Requirements for a seal between a drone's hollow arm and the electronics room at its end:
- The arm is a tube of 40 mm outside and 37.6 mm bore. Its end face is the datum.
- Beyond that face a split collar surrounds the opening. Its upper half has a 40 mm bore, 6 mm long. Its lower half is a 2 mm wall with a 40.2 mm bore, level with the face at the sides and 2 to 4 mm beyond it at the bottom.
- A 9.3 mm braided loom passes through, 11.5 mm below the tube's axis. Its plugs are already fitted and too big for a close hole.
- Water running down the inside of the arm must not reach the room, and nor may hose spray from outside.
- Fitted by hand, without glue, and removable when the loom is changed.
- Vibration, -10 to 60 °C, crop chemicals.

Each aircraft has six, so 60,000 are needed a year.

The seal has to grip two bores and open for a loom that can't be threaded through. A soft moulding in TPU does both by being slightly too large.

A ring 38.6 mm across goes 5 mm into the 37.6 mm tube. A flange 41 mm across fills the collar just outside. Both are squeezed by about 0.5 mm all round. They are hollowed to thin rims, so a thumb can press them in, and a web 2.5 mm thick between them closes the opening.

The loom's hole is 9.3 mm, the size of the loom itself. A 1.1 mm slit runs from it to the bottom edge. The fitter opens the slit, lays the loom in, and pushes the bung home; the squeeze then shuts the slit. The flange also stops the bung from sliding into the arm.

The bung grips only the outside of the braid, and water can creep along between the wires inside. No tighter hole would stop that, so the loom's designer is asked to fill the loom: neutral-cure silicone worked through the braid and between the wires over 20 mm where it crosses the web, finished round and smooth at 9.3 mm and cured before the loom is laid in. That leaves almost 9 mm of filling on each side of the web, so the fitter needn't place the loom exactly. The bung keeps the room dry only round a loom filled in this way, and spare looms need the filling too. The bung itself goes in without glue.

CAD program (CadQuery, mm):

```python
"""Tube bung. Seals the pod toward the arm. The loom is laid in through the slit, which shuts as the bung is pressed in."""

import math
import cadquery as cq

DRAFT = 1

TUBE_D = 40
TUBE_WALL = 1.2
LOOM_BORE = 9.3
BUNG_L, BUNG_T, BUNG_SQUEEZE, BUNG_SLIT, BUNG_HOLE_Z = 5, 2.5, 0.5, 1.1, -11.5


def tan(degrees):
    return math.tan(math.radians(degrees))


inner_r = TUBE_D / 2 - TUBE_WALL
outer_r = TUBE_D / 2
slope = BUNG_L * tan(DRAFT)

# half section (x, radius), turned about the tube's axis
bung = (
    cq.Workplane("XY")
    .polyline([
        (0, 0),
        (0, inner_r - 2 - BUNG_L * tan(2)),
        (-BUNG_L, inner_r - 2),
        (-BUNG_L, inner_r + BUNG_SQUEEZE - slope),
        (0, inner_r + BUNG_SQUEEZE),
        (0, outer_r + BUNG_SQUEEZE),
        (BUNG_L, outer_r + BUNG_SQUEEZE - slope),
        (BUNG_L, outer_r - 2),
        (BUNG_T, outer_r - 2 - (BUNG_L - BUNG_T) * tan(2)),
        (BUNG_T, 0),
    ])
    .close()
    .revolve(360, (0, 0, 0), (1, 0, 0))
)

# the slit widens toward both ends
slit = (
    cq.Workplane("XY", origin=(0, 0, BUNG_HOLE_Z))
    .polyline([
        (-BUNG_L, -BUNG_SLIT / 2 - slope),
        (0, -BUNG_SLIT / 2),
        (BUNG_L, -BUNG_SLIT / 2 - slope),
        (BUNG_L, BUNG_SLIT / 2 + slope),
        (0, BUNG_SLIT / 2),
        (-BUNG_L, BUNG_SLIT / 2 + slope),
    ])
    .close()
    .extrude(-TUBE_D)
)
bung = bung.cut(slit)

# the loom is filled with silicone here, or water would creep between its wires
loom = cq.Workplane("YZ").center(0, BUNG_HOLE_Z).circle(LOOM_BORE / 2).extrude(BUNG_T)

result = bung.cut(loom)
```
